Design the contact strip of a small conductor rail that feeds a moving knife motor. Positions count along the rail from its middle, positive toward the feed.

A PVC carrier runs from -555 to +625 mm. Its pocket is 6.8 mm wide and 1.1 mm high, open downward through a mouth 4.8 mm wide. A cap shuts the free end at -555. Sprung brushes, 4 mm across, touch the strip from below anywhere between -540 and +540.

The feed is a standard insulated push-on receptacle for a 6.3 × 0.8 mm tab; its mouth stands at +626, inside the steel return housing that encloses this end of the rail. Current is 1.1 A, and 3 A for a moment at each start. The workshop is dry, at 10 to 35 °C, and the PVC grows and shrinks more than metal does. Each rail has three strips, so 900 a year.

If the whole strip has the section of the tab, the receptacle pushes straight onto its end and no joint has to be soldered or riveted. So it is plain copper strip, 6.35 × 0.8 mm, sawn to length and deburred. The feed end, drawn square, also gets a 0.2 mm bevel with a file on both faces, so that the receptacle goes on without catching.

At 6.35 mm it is wider than the 4.8 mm mouth and can't drop out, yet it slides freely in the 6.8 mm pocket. Left loose, it would be driven 5 mm back against the cap as the receptacle is pushed on. So it is glued to the carrier at the feed end only, beyond the brushes' reach, and the rest stays free to slide as the PVC grows and shrinks.

It runs from -550 to +634, 1,184 mm long. The feed end stands 9 mm out of the carrier, 8 mm of it in the receptacle. The other end lies 10 mm beyond the last brush contact and 5 mm short of the cap. Over 25 K the PVC shrinks about 1.6 mm more than the copper, so the strip never pushes the cap off.

Resistance is 0.0175 × 1.184 / 5.08 = 4 mΩ, which loses 12 mV at 3 A.

The part in build123d (millimetres):

```python
"""Conductor. Its end stands out inside the return housing, as the tab for its feed."""

from build123d import *

CARRIER_XS = (-555, 625)
CONDUCTOR_W = 25.4 / 4
CONDUCTOR_T = 0.8
CONDUCTOR_XS = (CARRIER_XS[0] + 5, CARRIER_XS[1] + 9)


def block(xs, ys, zs, mode=Mode.ADD):
    with Locations((sum(xs) / 2, sum(ys) / 2, sum(zs) / 2)):
        Box(abs(xs[1] - xs[0]), abs(ys[1] - ys[0]), abs(zs[1] - zs[0]), mode=mode)


with BuildPart() as conductor:
    block(CONDUCTOR_XS, (-CONDUCTOR_W / 2, CONDUCTOR_W / 2), (0, CONDUCTOR_T))

result = conductor.part
```
